A spool of twist tie weighing 7.5 kg is turned by a 15 mm shaft, and this piece passes the torque on; 120 a year. The peak is 2 N m. A 6 mm dowel pin, 17 mm from the shaft's axis and parallel to it, runs on through the spool's flanges and drives them. This piece has to hold the pin firmly at one end, and be locked to the shaft so that it can be taken off with a hex key. It also backs the first flange, and sits in a 15 mm gap between that flange and a fixed stand. The machine works indoors and starts the spool several times a minute.

At 17 mm radius, 2 N m puts 118 N on the pin, so a plain steel disc is strong enough. It is laser cut from 12 mm mild steel plate, which leaves 3 mm to the fixed stand, then reamed and zinc plated.

Thickness does most of the work here. The pin is long and held at one end only by this piece, so it is pressed into a 5.98 mm hole through the full 12 mm. The 50 mm outside diameter leaves 5 mm of metal outside the pin and gives the flange a broad face to lean on. Between pin and shaft there are 6.5 mm.

The bore is 15.03 mm, a close sliding fit. A radial M5 thread at mid-thickness takes a set screw. It is opposite the pin, where the wall is solid.

CAD program (CadQuery, mm):

```python
"""Drive collar."""

import cadquery as cq

DOWEL_PRESS = -0.02
REEL_SHAFT = 15
DRIVE_COLLAR_D, COLLAR_BORE, COLLAR_T, DRIVE_PIN, DRIVE_PIN_AT = 50, REEL_SHAFT + 0.03, 12, (6, 100), (-17, 0)  # the pin passes through the spool's drive hole into the far flange


def make_drive_collar():
    collar = (
        cq.Workplane("XY")
        .circle(DRIVE_COLLAR_D / 2)
        .circle(COLLAR_BORE / 2)
        .extrude(COLLAR_T)
    )
    pin_hole = (
        cq.Workplane("XY")
        .center(*DRIVE_PIN_AT)
        .circle((DRIVE_PIN[0] + DOWEL_PRESS) / 2)
        .extrude(COLLAR_T)
    )
    radial_hole = (
        cq.Workplane("YZ")
        .center(0, COLLAR_T / 2)
        .circle(5 / 2)
        .extrude(DRIVE_COLLAR_D)
    )
    return collar.cut(pin_hole).cut(radial_hole)


result = make_drive_collar()
```
